Six slender stainless 304 arms of an ultrasonic probe spring from one hub on top of a tubular post, 20 mm outside and 14 mm inside. Heights count from the post's top face. Three ferrules of 5 mm diameter rise at 20 degrees, 120 degrees apart; their axes cross the hub's at 13 mm, and they end 5 mm short of it. Midway between them, three 3 mm tubes rise at 45 degrees from a crossing at 23 mm, and end 3.5 mm short. Each brings two wires, 1.6 mm wide together, which must reach the post's bore. A 2 mm dowel, 4 mm below the face and under the first ferrule, sets the angle. Each ferrule brings up to 0.24 N m. Ten are needed a year; bulk disturbs the air.

The hub must aim six holes truly and still be small. I turn it from stainless 304 bar, the same steel as the arms, so that one brazing alloy and one polish suit all.

Two cones are turned square to the two sets of arms, so each drill starts on a surface that faces it and doesn't wander. The body is 21 mm at the foot, just over the post, and narrows to 16 mm and then to a 45 degree top.

The arm holes are 5.05 and 3.05 mm, which leaves a brazing gap. Each ends on a shoulder round a 2.2 mm wire hole, so every arm stops at a known depth, gripped over about 4 mm. The wire holes meet a 6 mm bore that is closed at the top.

Below, a 13.9 mm spigot enters the post by 8 mm, with the dowel hole halfway down it.

The model, in CadQuery:

```python
"""Hub. z = 0 lies 35 mm below the top face of the post, which is called the stem here."""

import math
import cadquery as cq

LEAD_IN = 0.5
STEM_TOP = 35
STEM_BORE = 14
SPIGOT_DEPTH = 8
DOWEL_D = 2
DOWEL_Z = 31
HUB_D, HUB_NECK, HUB_BAND, HUB_SHOULDER, HUB_TOP = 21, 16, 48, 62, 67
HUB_BORE, HUB_BORE_TOP, BRAZE_GAP = 6, 58, 0.1
ARM_GAP = 0.05
WIRE_HOLE = 2.2
PORT_MOUTH = 0.6
ARM_D = 3
OUTER_ROOT = 48
OUTER_RISE = 20
OUTER_START = 5
INNER_ROOT = 58
INNER_RISE = 45
INNER_START = 3.5
FERRULE_D = 5
FERRULE_EDGE = 0.3


def sin(degrees):
    return math.sin(math.radians(degrees))


def cos(degrees):
    return math.cos(math.radians(degrees))


def tan(degrees):
    return math.tan(math.radians(degrees))


def hub_outline():
    """Radius and height of each corner of the hub's outside, from the spigot up."""
    spigot, r, neck = (STEM_BORE - BRAZE_GAP) / 2, HUB_D / 2, HUB_NECK / 2
    foot = STEM_TOP - SPIGOT_DEPTH
    return [(spigot - LEAD_IN, foot), (spigot, foot + LEAD_IN), (spigot, STEM_TOP), (r, STEM_TOP), (r, HUB_BAND), (neck, HUB_BAND + (r - neck) / tan(OUTER_RISE)),
            (neck, HUB_SHOULDER), (neck - (HUB_TOP - HUB_SHOULDER) * tan(INNER_RISE), HUB_TOP)]


def hub_ports():
    """For each arm: where its axis meets the hub's, the way it points, the hole that takes it, and how far out that hole's point and mouth lie.
    The end of the ferrule or arm stops on the cone that the drill leaves."""
    outer = (OUTER_ROOT, OUTER_RISE, 0, FERRULE_D, OUTER_START - (FERRULE_D / 2 - FERRULE_EDGE) / tan(59), HUB_D / 2 * cos(OUTER_RISE) + (HUB_BAND - OUTER_ROOT) * sin(OUTER_RISE))
    inner = (INNER_ROOT, INNER_RISE, 180, ARM_D, INNER_START - ARM_D / 2 / tan(59), HUB_NECK / 2 * cos(INNER_RISE) + (HUB_SHOULDER - INNER_ROOT) * sin(INNER_RISE))
    return [(cq.Vector(0, 0, z), cq.Vector(cos(rise) * cos(turn + 120 * k), cos(rise) * sin(turn + 120 * k), sin(rise)), d + ARM_GAP, point, mouth)
            for z, rise, turn, d, point, mouth in (outer, inner) for k in range(3)]


bore, wire = HUB_BORE / 2, WIRE_HOLE / 2
hub = (
    cq.Workplane("XZ")
    .polyline([*hub_outline(), (0, HUB_TOP), (0, HUB_BORE_TOP + bore / tan(59)), (bore, HUB_BORE_TOP), (bore, STEM_TOP - SPIGOT_DEPTH)])
    .close()
    .revolve(360, (0, 0), (0, 1))
)
for root, way, d, point, mouth in hub_ports():
    r = d / 2
    port = (
        cq.Workplane(cq.Plane(origin=root, xDir=way, normal=way.cross(cq.Vector(0, 0, 1))))
        .polyline([(0, 0), (mouth + 1, 0), (mouth + 1, r + PORT_MOUTH + 1), (mouth - PORT_MOUTH, r), (point + r / tan(59), r), (point + wire / tan(59), wire), (0, wire)])
        .close()
        .revolve(360, (0, 0), (1, 0))
    )
    hub = hub.cut(port)

# under the first ferrule
dowel = cq.Workplane("YZ", origin=(0, 0, DOWEL_Z)).circle(DOWEL_D / 2).extrude(HUB_D)
hub = hub.cut(dowel)

result = hub
```
